In the middle of each of the robot's four sides a magnetic tape sensor looks at the floor. It needs a guard against knocks that does not disturb its reading. That makes 600 guards a year.

Heights are from the floor, widths from the middle of the side, depths from the mounting face. The sensor is 160 mm wide, reaches from 32 to 56 high and stands up to 3 mm proud of the face. M4 threads lie behind the face at (±50, 82), (±114, 88) and (±128, 73).

Rubber bumpers begin at ±148 and stand 14 mm proud on the long sides and 15 on the ends; they must touch an obstacle first. On the ends of the robot a rotary knob, 30 mm in diameter, sits at 158 to one side and 96 high, and people turn it by hand. Other fittings there start at 117 high. On the long sides a panel 2 mm thick lies on the face, with an opening for the guard that reaches to ±147 up to 70 high and then slopes in to ±116 at 105.

Steel near the sensor would bend the tape's field, so the guard is aluminium 6061. A plate 12 mm thick stays at least 2 mm behind the bumpers' face. The heads of M4 button screws are 2.2 mm high. On the long sides they would reach 0.2 mm past the bumpers and touch a flat wall first. So the six holes are countersunk in front, 9 mm wide at 90 degrees, for flat-head M4 x 20 screws. These end flush, at least 2 mm behind the bumpers.

The back is milled out 8.5 mm deep and 176 wide, up to 69 mm high and open at the bottom. The sensor fits in with at least 5.5 mm of air before it and 8 mm at each end, and a 3.5 mm front wall remains. The solid margins carry the screws.

The outline is 292 mm wide, 2 mm short of each bumper, and runs from 32 to 104 mm high. A lower edge at 40 mm would leave the lowest 8 mm of the sensor bare to knocks. Its upper corners slope off. A square corner would run 3 mm into the knob; the slope leaves 11 mm for fingers. As the outline is symmetrical, one part fits all four sides. On the long sides it clears the panel by at least 0.7 mm.

Six 4.5 mm holes match the threads. A 50 x 10 mm slot lies in the front at 60 mm.

CAD program (build123d, mm):

```python
"""Sensor cover."""

from build123d import *

COVER_T, COVER_EDGE = 12, [(146, 32), (146, 70), (115, 104)]  # down to the sensor's lower edge
COVER_SCREWS = [(50, 82), (114, 88), (128, 73)]
COVER_SLOT, COVER_SLOT_Z = (50, 10), 60
COVER_POCKET_L, COVER_POCKET_TOP, COVER_POCKET_DEEP, COVER_POCKET_R = 176, 69, 8.5, 7
CLEAR = {3: 3.4, 4: 4.5, 5: 5.5, 6: 6.6, 8: 9, 10: 11, 12: 13.5}
CUT = Mode.SUBTRACT
SUNK_HEAD = 2.24  # ISO 10642, times the thread


def both_x(points):
    return [*points, *[(-x, y) for x, y in reversed(points)]]


def sunk_holes(m, points, top=0):
    """Clearance holes, countersunk for ISO 10642."""
    with Locations(*[(x, y, top) for x, y in points]):
        CounterSinkHole(CLEAR[m] / 2, m * SUNK_HEAD / 2, depth=25, counter_sink_angle=90)


COVER_HOLES = both_x(COVER_SCREWS)

with BuildPart() as cover:
    with BuildSketch() as face:
        Polygon(*both_x(COVER_EDGE), align=None)
        fillet(face.vertices(), 3)
        with Locations((0, COVER_SLOT_Z)):
            SlotOverall(*COVER_SLOT, mode=CUT)
    extrude(amount=COVER_T)
    with BuildSketch():
        with Locations((0, COVER_POCKET_TOP)):
            RectangleRounded(COVER_POCKET_L, COVER_POCKET_TOP, COVER_POCKET_R, align=(Align.CENTER, Align.MAX))
    extrude(amount=COVER_POCKET_DEEP, mode=CUT)
    sunk_holes(4, COVER_HOLES, COVER_T)  # flush heads, so that the bumpers touch first

result = cover.part
```
